Under the tail of an underwater vehicle there is room for only a short rudder, inside a fixed skid that takes the ground. Design that rudder. Heights are below the hull's axis, lengths aft of the rudder's shaft.

The shaft is 12.5 mm thick with flats 9 mm apart, facing the rudder's sides, from 178 mm to its end at 198 mm. An M4 thread crosses the flats at 192 mm. The skid is 18.9 mm wide; its inner edge is an arc of 65.3 mm radius about a point 13.4 mm aft and 142.2 mm down. The skin's radius is 177.8 mm up to 40 mm ahead of the shaft, then curves inwards on a 505 mm arc.

The rudder turns 30° each way without touching either. It works in fresh and salt water, and a hand may push its aft edge sideways with 100 N, 65 mm from the shaft. We build 2 a year.

The space sets the outline, so the aim is to fill it. The lower edge is an arc 2.5 mm inside the skid's, and the root follows the skin at the same gap. The rudder reaches 205 mm from the axis.

It is flat-sided and 17 mm thick. That leaves about 3.7 mm of wall beside the socket and still lets the 18.9 mm skid stand proud on both sides. With the socket inside and two pieces a year, sintered PA12 needs no tool and doesn't corrode.

The shaft is gripped over only 19 mm. A 100 N push on the aft edge is 6.5 N m, and presses the nylon with about 27 MPa (6,500 × 6 / (8.7² × 19)). That is the weak point, and should be tested. A countersunk M4 screw holds the rudder on and draws it against one flat, with the 0.3 mm play at the other.

CAD program (FreeCAD, mm):

```python
"""Stub rudder, drawn upside down: z runs down from the hull's axis, x aft from the rudder's shaft."""

import math
import FreeCAD as App
import Part
from FreeCAD import Vector

HULL_R = 177.8
TAIL_X, TAIL_RADIUS = 1440, 505
SEAL_LEAD = 2
FIN_X = 1480
FIN_GAP = 2.5
FIN_ROOT = (160, -55, 60, 19)
STUB = ((-36, 181), (15, 205), (65, 178))  # the lower rudder's edge: forward, lowest and aft point
STUB_T = 17
STUB_SHAFT_END = 198
FIN_TRACK_END = 176
TANG_D, TANG_FLATS, TANG_Z, FIN_SOCKET_PLAY = 12.5, 9, FIN_TRACK_END + SEAL_LEAD, 0.3  # two flats carry the fin's torque along its whole socket
FIN_SCREW_Z, FIN_SCREW_SEAT = 192, 8.3
CLEAR = {3: 3.4, 4: 4.5, 5: 5.5, 6: 6.6, 8: 9, 10: 11}
SUNK_D = 9.2
FLIP = App.Rotation(Vector(1, 0, 0), 180)


def skin_radius(x, inset=0):
    return HULL_R - TAIL_RADIUS + math.sqrt((TAIL_RADIUS - inset) ** 2 - max(x - TAIL_X, 0) ** 2)


FIN_SCREW = App.Placement(Vector(0, -FIN_SCREW_SEAT, FIN_SCREW_Z), App.Rotation(Vector(0, 0, 1), Vector(0, -1, 0)))


def sunk(depth, d=CLEAR[4], mouth=SUNK_D):
    cone_h = (mouth - d) / 2
    head = Part.makeCylinder(mouth / 2, 3)
    cone = Part.makeCone(d / 2, mouth / 2, cone_h, Vector(0, 0, -cone_h))
    shank = Part.makeCylinder(d / 2, depth - cone_h, Vector(0, 0, -depth))
    return head.fuse([cone, shank])


def drill(shape, hole, place):
    return shape.cut(hole.transformed(place.toMatrix()))


def socket_outline():
    """The screw draws the fin's wall down on one flat, so the play lies at the other."""
    r = (TANG_D + FIN_SOCKET_PLAY) / 2
    z = FIN_ROOT[0]
    low = -TANG_FLATS / 2
    high = low + TANG_FLATS + FIN_SOCKET_PLAY
    low_x = math.sqrt(r ** 2 - low ** 2)
    high_x = math.sqrt(r ** 2 - high ** 2)
    a, b = Vector(-low_x, low, z), Vector(low_x, low, z)
    c, d = Vector(high_x, high, z), Vector(-high_x, high, z)
    return Part.Face(Part.Wire([
        Part.LineSegment(a, b).toShape(),
        Part.Arc(b, Vector(r, 0, z), c).toShape(),
        Part.LineSegment(c, d).toShape(),
        Part.Arc(d, Vector(-r, 0, z), a).toShape(),
    ]))


def shaft_socket(shape, end):
    shape = shape.cut(socket_outline().extrude(Vector(0, 0, end - FIN_ROOT[0] + 0.5)))
    shape = drill(shape, sunk(2, TANG_FLATS - 1, TANG_D - 1), App.Placement(Vector(0, 0, TANG_Z + 0.5), FLIP))  # lead-in
    return drill(shape, sunk(FIN_SCREW_SEAT), FIN_SCREW)


def stub_outline():
    """The rudder's side, down to the gap that a fin's root keeps from the hull."""
    y = -STUB_T / 2
    edge = [Vector(x, y, z) for x, z in STUB]
    root = [Vector(x, y, skin_radius(FIN_X + x, -FIN_GAP)) for x, z in STUB]
    return Part.Face(Part.Wire([
        Part.Arc(*edge).toShape(),
        Part.LineSegment(edge[2], root[2]).toShape(),
        Part.Arc(root[2], root[1], root[0]).toShape(),
        Part.LineSegment(root[0], edge[0]).toShape(),
    ]))


stub = stub_outline().extrude(Vector(0, STUB_T, 0))
stub = shaft_socket(stub, STUB_SHAFT_END)

result = stub.removeSplitter()
Part.show(result)
```
